Rain, spray and the evening hose-down must stay out of the drone's main electronics case. Design the seal between the case and its lid, for 500 aircraft a year.

Origin: the middle of the case's rim. The rim is 60 mm by 174 mm outside, with a 3 mm wall and inside corners of 5.2 mm radius. Four posts, 8 mm across, stand outside it at (±26, ±91). They stop the lid 2 mm above the rim, and one M3 screw goes into each. The lid's underside is flat over the rim, and its hollow reaches at most 26 mm from the middle across and 83 mm along.

The lid is opened for service now and then, and the seal should stay with it. Nothing but the four screws presses it down, and the lid is thin between them.

Four M3 screws on a thin lid can't squeeze solid rubber evenly over 174 mm. Closed-cell foam needs little force and still keeps water out.

It is 3 mm thick when free. The posts stop the lid at 2 mm, so the foam is always squeezed by a third, however hard someone tightens the screws.

The ring measures 60 x 174 mm outside and fits between the posts. It is 4 mm wide, 1 mm more than the wall beneath, so it still seals when it is glued on slightly off. Nowhere does it reach over the lid's hollow, so all of it has a flat face to stick to.

It is cut in one piece from self-adhesive sheet on a steel-rule die. Strips would be cheaper in material, but they leave four joints that could leak. The glued side goes on the lid.

CAD program (OpenSCAD, mm):

```openscad
// Case gasket. Closed-cell foam in one piece, glued under the lid and drawn at its free thickness.

$fn = 96;

CASE_SIZE = [60, 174, 19.5];
CASE_WALL = 3;
CASE_R = 5.2;
CASE_GASKET_T = 3;
CASE_GASKET_W = 4;

module case_outline(inset, r) {
    offset(r = r)
        square([CASE_SIZE[0] - 2 * (inset + r), CASE_SIZE[1] - 2 * (inset + r)], center = true);
}

linear_extrude(height = CASE_GASKET_T)
    difference() {
        case_outline(0, CASE_R + CASE_WALL - 1);
        case_outline(CASE_GASKET_W, CASE_R);
    }
```
